It joins a servo motor's stator to its rear bearing shield and encloses the brake. In mm; z runs rearward from the stator joint, x across, y up. "x4" means every quarter turn.

- Stator, z = 0: bore 82, 3 deep; spring pin 3 x 12 at (25.2, 37.3), half in; flange sealant in a closed bead round the room.
- M5 tie screws at (22.5, 42.5) x4, 5 kN each, 6 kN when hot, Ø9 washers seated at z = 50.
- Bearing shield, z = 58.5: rim Ø73.99 h7, 2.6 long; O-ring 76 x 1.5 in its face, sealing on the housing's; M5 screws at (-24.5, 42.5) x4, 12 deep.
- Connector on top, seat y = 47.4, centre x = -10, z = 14.5: base 26 square, M2.5 screws on a 21 square, 4.5 deep; leads need Ø12.
- M4 earth screw at (-37.5, 0), facing forward at z = 26. M3 duct screw at (11, 31), facing rearward at z = 21.5.
- Inside: windings Ø76 to z = 11; brake Ø39 from z = 25, Ø61 from 29, Ø64 from 49.8, Ø68 from 52.5.
- Outside: 96 square, corners relieved 18 x 18.
- IP64; 12,000 yearly.

Bosses, notches and a deep room in one piece point to die casting. A380 is cast, then turned at both joints, drilled, and milled for the connector.

The room has a radius of 39 mm, with a bay behind each side out to 42.5, drafted 1.3° so that its core draws forward. Behind z = 46 the bays narrow to pass the tie screws' notches. These are open to the side and rear, so the heads lie inside the outline. Each washer presses with 5000 N / 40 mm² = 125 MPa, and when hot with 6000 / 40 = 150, just under the 160 or so at which A380 yields.

A front rim of 81.99 mm centres the stator. At the rear, a 74 mm bore 3 deep takes the shield.

The connector's M2.5 holes are drilled 6.9 mm deep, but the wall over a bay is only 5 to 5.5. A rib inside keeps them blind there, so water cannot enter. The earth boss faces the open front, and a lug carries the duct's screw.

The model, in FreeCAD:

```python
"""Rear housing."""

import FreeCAD as App
import Part
from FreeCAD import Vector
import math

FRAME = 96
SHOULDER = 30  # half width of a side, between two corner reliefs
RELIEF_R = 6
EDGE_R = 2.5
SEAM = 0.5
HOUSING_AT = 141.5
SHIELD_AT = 200
HOUSING_L = SHIELD_AT - HOUSING_AT
DRAFT = 0.7
CORE_DRAFT = 1.3
PIN_DRAFT = 1.5
STOCK = 0.7  # on faces that are machined
ROOM_R = 39  # the room inside is round at the corners and reaches out behind each side
BAY_REACH = 42.5
BAY_HALF = 15
BAY_R = 3
STACK_PILOT_D = 82
PILOT_PLAY = 0.01  # of the three rims that set the bearings to the stator and to each other
RIM_H = 2.6
PILOT_DEPTH = 3
LEAD_IN = 0.4
TIE_SPOT = (22.5, 42.5)
SHIELD_SPOT = (-24.5, 42.5)
SHOULDER_CORE = (-25.5, 41.5)  # cores that keep the shoulders' walls even
SHOULDER_CORE_END = 41
HOUSING_CORE = (-24.2, 36.3)
DOWEL_SPOT = (25.2, 37.3)  # a spring pin at each end clocks the stack and bites into it for the earth
DOWEL_D = 3
DOWEL_L = 12
SCREW_RIB = 6.5  # keeps a connector's screw holes blind
CLEAR = {2.5: 2.9, 3: 3.4, 4: 4.5, 5: 5.5}  # clearance holes by thread
PITCH = {2.5: 0.45, 3: 0.5, 4: 0.7, 5: 0.8, 6: 1}
TIE_NOTCH = (13.5, 37.7, 8.5)  # where it begins along the side, its floor, its length
FLOOR_T = 5.5
BAY_END = 46  # behind this the bays narrow, to pass the notches
BAY_NARROW = 4
REAR_PILOT_D = 74
SHIELD_THREAD = 14
EARTH_X = -37.5
EARTH_BOSS_W = 8
EARTH_Z = 26
EARTH_THREAD = 9
EARTH_RELIEF = 2.5  # the boss ends so far ahead of the floor, clear of the brake's flange
BRAKE_FLANGE_D = 68
DUCT_AT = 163
DUCT_Y = 31
DUCT_TAB_X = 11
DUCT_LUG_R, DUCT_LUG_L = 4, 7.5  # in the rear housing
DUCT_LUG_END = DUCT_AT - HOUSING_AT
POWER_SPOT = (-10, 156)  # across, and behind the motor's flange face, from which each _AT is counted too
SEAT_Y, SEAT_W = 47.4, 27  # milled flat on the drafted top
WIRE_WAY_D = 12
BASE_SCREWS = 21
BASE_THREAD = 5.2


def slope(angle):
    return math.tan(math.radians(angle))


def polar(r, angle):
    return (r * math.cos(math.radians(angle)), r * math.sin(math.radians(angle)))


def turned(spot, angle):
    c, s = polar(1, angle)
    return (spot[0] * c - spot[1] * s, spot[0] * s + spot[1] * c)


def fourfold(spot):
    return [turned(spot, 90 * k) for k in range(4)]


def copies(shape, spots):
    return [shape.translated(Vector(x, y, 0)) for x, y in spots]


DUCT_SPOT = (DUCT_TAB_X, DUCT_Y)


def joined(arcs, z):
    """A closed wire at height z through arcs (centre, radius, from angle, to angle), with straight lines between them."""
    runs = []
    for (x, y), r, a, b in arcs:
        runs.append([Vector(x, y, z) + Vector(*polar(r, t), 0) for t in (a, (a + b) / 2, b)])
    edges = []
    for k, (start, middle, end) in enumerate(runs):
        if start.distanceToPoint(end) > 1e-6:
            edges.append(Part.Arc(start, middle, end).toShape())
        following = runs[(k + 1) % len(runs)][0]
        if end.distanceToPoint(following) > 1e-6:
            edges.append(Part.makeLine(end, following))
    return Part.Wire(edges)


def rounded(corners, z=0, inset=0):
    """A polygon of counterclockwise corners (x, y, radius) at height z, its sides moved in by inset."""
    arcs = []
    for k, (x, y, r) in enumerate(corners):
        before, after = corners[k - 1], corners[(k + 1) % len(corners)]
        a = math.degrees(math.atan2(y - before[1], x - before[0]))
        b = math.degrees(math.atan2(after[1] - y, after[0] - x))
        turn = (b - a + 180) % 360 - 180
        side = math.copysign(1, turn)
        reach = (side * r if r else inset) / math.cos(math.radians(turn / 2))
        u, v = polar(reach, a + turn / 2 + 90)
        arcs.append(((x + u, y + v), r - side * inset if r else 0, a - 90 * side, a + turn - 90 * side))
    return joined(arcs, z)


def body_corners():
    """The square with relieved corners that all sections share."""
    side = FRAME / 2
    quarter = (((side, SHOULDER), EDGE_R), ((SHOULDER, SHOULDER), RELIEF_R), ((SHOULDER, side), EDGE_R))
    return [(*turned(spot, 90 * k), r) for k in range(4) for spot, r in quarter]


def room_outline(z=0, grow=0, narrow=0, root=BAY_R + 1):
    """The room in a casting: a circle with a bay behind each side; narrow comes off the tie screws' side of it."""
    r, corner, hollow = ROOM_R + grow, BAY_R + grow, root - grow
    right, left = BAY_HALF + grow - narrow, -BAY_HALF - grow
    y = BAY_REACH + grow - corner
    a = math.degrees(math.acos((right + hollow) / (r + hollow)))
    b = math.degrees(math.acos((left - hollow) / (r + hollow)))
    bay = [
        (polar(r + hollow, a), hollow, a + 180, 180),
        ((right - corner, y), corner, 0, 90),
        ((left + corner, y), corner, 90, 180),
        (polar(r + hollow, b), hollow, 0, b - 180),
        ((0, 0), r, b, a + 90),
    ]
    return joined([(turned(c, 90 * k), q, s + 90 * k, e + 90 * k) for k in range(4) for c, q, s, e in bay], z)


def room(start, end, grow=0, narrow=0, root=BAY_R + 1):
    """The drafted core of the room, from start to end."""
    less = (end - start) * slope(CORE_DRAFT)
    return Part.makeLoft([room_outline(start, grow, narrow, root), room_outline(end, grow - less, narrow, root)], True, True)


def spun(section):
    """A solid of revolution about z, from corners (radius, z)."""
    points = [Vector(r, 0, z) for r, z in section]
    face = Part.Face(Part.makePolygon(points + points[:1]))
    return face.revolve(Vector(0, 0, 0), Vector(0, 0, 1), 360)


def drafted(corners, z, amount, angle):
    """The rounded polygon drawn out along z by amount, its sides leaning in by angle."""
    return Part.makeLoft([rounded(corners, z), rounded(corners, z + amount, abs(amount) * slope(angle))], True, True)


def core_pin(d, mouth, tip, angle=PIN_DRAFT):
    """A tapered core pin on the axis, d across at its mouth."""
    return spun([(0, mouth), (d / 2, mouth), (d / 2 - abs(tip - mouth) * slope(angle), tip), (0, tip)])


def blind_depth(d, depth):
    """To the point of the drill, which goes three pitches further than the tap."""
    return depth + 3 * PITCH[d] + (d - PITCH[d]) / 2 * slope(20)


def tapped(d, mouth, depth):
    """A blind tapped hole from z = mouth; depth is signed."""
    way, core = math.copysign(1, depth), (d - PITCH[d]) / 2
    end, tip = mouth + depth, mouth + way * blind_depth(d, abs(depth))
    return spun([(0, mouth), (d / 2, mouth), (d / 2, end), (core, end), (core, tip - way * core * slope(20)), (0, tip)])


def dowel_hole(mouth, way):
    r, end = DOWEL_D / 2, mouth + way * (DOWEL_L / 2 + 0.5)
    return spun([(0, mouth), (r, mouth), (r, end), (0, end + way * r * slope(20))])


def rim_cut(d, face, way, play=PILOT_PLAY):
    """What the lathe takes off a joint face, leaving a rim of diameter d that stands toward way."""
    r, top, out = (d - play) / 2, face + way * RIM_H, face + way * (RIM_H + 2)
    return spun([(FRAME, face), (r, face), (r, top - way * LEAD_IN), (r - LEAD_IN, top), (r - 4, top), (r - 4, out), (FRAME, out)])


def pilot_cut(d, face, depth):
    """What the lathe takes off a rear face with a centring bore."""
    r = d / 2
    return spun([(0, face - depth), (r, face - depth), (r, face - LEAD_IN), (r + LEAD_IN, face), (FRAME, face), (FRAME, face + 2), (0, face + 2)])


def screw_notch(start, floor):
    """A notch in a shoulder, open to the side, the relief and the rear."""
    far = FRAME / 2 - 8
    return [(start, floor, 2.5), (far, floor, 0), (far, FRAME / 2 + 4, 0), (start, FRAME / 2 + 4, 0)]


def screw_rib(x):
    left, right, low, high = x - SCREW_RIB / 2, x + SCREW_RIB / 2, ROOM_R - 1, ROOM_R + SCREW_RIB
    return [(left, low, 2), (right, low, 2), (right, high, 2), (left, high, 2)]


def cast_body(length):
    """The drafted outside of a middle casting, with its stock and the chamfer of the seam at its rear end."""
    corners, end, seam = body_corners(), length + STOCK, STOCK + SEAM
    edge = end - seam * math.cos(math.radians(DRAFT))
    return Part.makeLoft([
        rounded(corners, -STOCK),
        rounded(corners, edge, (edge + STOCK) * slope(DRAFT)),
        rounded(corners, end, (end + STOCK) * slope(DRAFT) + seam),
    ], True, True)


def earth_boss(z, inset=0):
    x, r = EARTH_X - 1.6, (EARTH_BOSS_W + 1) / 2
    half = (EARTH_BOSS_W + 4) / 2 - r
    return joined([((x + half, 0), r - inset, -90, 90), ((x - half, 0), r - inset, 90, 270)], z)


def rear_core_fingers():
    """Where the rear housing's rear core reaches past the floor: to the lug for the duct, and over the earth boss."""
    floor = HOUSING_L - FLOOR_T
    finger = core_pin(REAR_PILOT_D - STOCK - 2 * (FLOOR_T + STOCK) * slope(1), floor, DUCT_LUG_END, 1)
    corner = Vector(DUCT_TAB_X - DUCT_LUG_R - 1, DUCT_Y - DUCT_LUG_R - 3, 0)
    finger = finger.common(Part.makeBox(ROOM_R / 2, ROOM_R / 2, floor, corner))
    return finger.fuse(core_pin(BRAKE_FLANGE_D + 3, floor, floor - EARTH_RELIEF, 3))


def connector_seat(x, z):
    """The milled seat, wire way and four tapped holes for a connector, on the top of a casting."""
    half = SEAT_W / 2
    seat = Part.Face(rounded([(u, v, 2.5) for u, v in fourfold((half, half))])).extrude(Vector(0, 0, -2))
    wire_way = Part.makeCylinder(WIRE_WAY_D / 2, SEAT_Y - SHOULDER)
    screws = copies(tapped(2.5, 0, BASE_THREAD), fourfold((BASE_SCREWS / 2, BASE_SCREWS / 2)))
    cut = seat.fuse([wire_way] + screws)
    place = App.Placement(Vector(x, SEAT_Y, z), App.Rotation(Vector(1, 0, 0), 90))
    return cut.transformed(place.toMatrix())


def cast_rear_housing():
    mouth, end, floor = -STOCK - RIM_H, HOUSING_L + STOCK, HOUSING_L - FLOOR_T
    seat = HOUSING_L - TIE_NOTCH[2]
    part = cast_body(HOUSING_L)
    part = part.fuse(core_pin(STACK_PILOT_D + 2 * STOCK, -STOCK, mouth, 3))
    part = part.cut(room(mouth, BAY_END))
    part = part.cut(room(BAY_END, floor, (mouth - BAY_END) * slope(CORE_DRAFT), narrow=BAY_NARROW, root=1))
    part = part.cut(core_pin(REAR_PILOT_D - STOCK, end, floor, 1))
    # boss for the earth screw
    boss = Part.makeLoft([earth_boss(floor), earth_boss(EARTH_Z, (floor - EARTH_Z) * slope(1))], True, True)
    part = part.fuse(boss)
    part = part.fuse(drafted(screw_rib(POWER_SPOT[0] + BASE_SCREWS / 2), floor, 1 - floor, 1))
    left, right, low = DUCT_TAB_X - DUCT_LUG_R, DUCT_TAB_X + DUCT_LUG_R, DUCT_Y - DUCT_LUG_R
    lug = [(left, low, DUCT_LUG_R - 0.5), (right - 1, low, DUCT_LUG_R), (right + 4, ROOM_R - 3, 0), (right + 4, BAY_REACH + 1, 0),
           (DUCT_TAB_X + 1, BAY_REACH + 1, 0), (DUCT_TAB_X + 1, ROOM_R - 1.5, 2), (left, DUCT_Y + 2, DUCT_LUG_R - 1)]
    part = part.fuse(drafted(lug, floor, DUCT_LUG_END - DUCT_LUG_L - floor, 1))  # lug for the lead duct
    part = part.removeSplitter()
    part = part.cut(rear_core_fingers())
    notch = drafted(screw_notch(*TIE_NOTCH[:2]), seat, end - seat, -CORE_DRAFT)
    part = part.cut([notch.rotated(Vector(0, 0, 0), Vector(0, 0, 1), 90 * k) for k in range(4)])
    part = part.cut(copies(core_pin(CLEAR[5], seat, -STOCK, -1), fourfold(TIE_SPOT)))
    part = part.cut(copies(core_pin(5.8, -STOCK, SHOULDER_CORE_END, 1), fourfold(SHOULDER_CORE)))
    part = part.cut(copies(core_pin(4, end, SHOULDER_CORE_END, 1), fourfold(SHIELD_SPOT)))
    part = part.cut(copies(core_pin(4.8, end, SHOULDER_CORE_END + 1, 1), fourfold(HOUSING_CORE)))
    return part.removeSplitter()


part = cast_rear_housing()
part = part.cut(rim_cut(STACK_PILOT_D, 0, -1))
part = part.cut(pilot_cut(REAR_PILOT_D, HOUSING_L, PILOT_DEPTH))
part = part.cut(Part.makeCylinder(3 / 2, DUCT_LUG_L, Vector(*DUCT_SPOT, DUCT_LUG_END - DUCT_LUG_L)))
part = part.cut(copies(tapped(5, HOUSING_L, -SHIELD_THREAD), fourfold(SHIELD_SPOT)))
part = part.cut(copies(tapped(4, EARTH_Z, EARTH_THREAD), [(EARTH_X, 0)]))
part = part.cut(copies(dowel_hole(0, 1), [DOWEL_SPOT]))
part = part.cut(connector_seat(POWER_SPOT[0], POWER_SPOT[1] - HOUSING_AT))

result = part.removeSplitter()
Part.show(result)
```
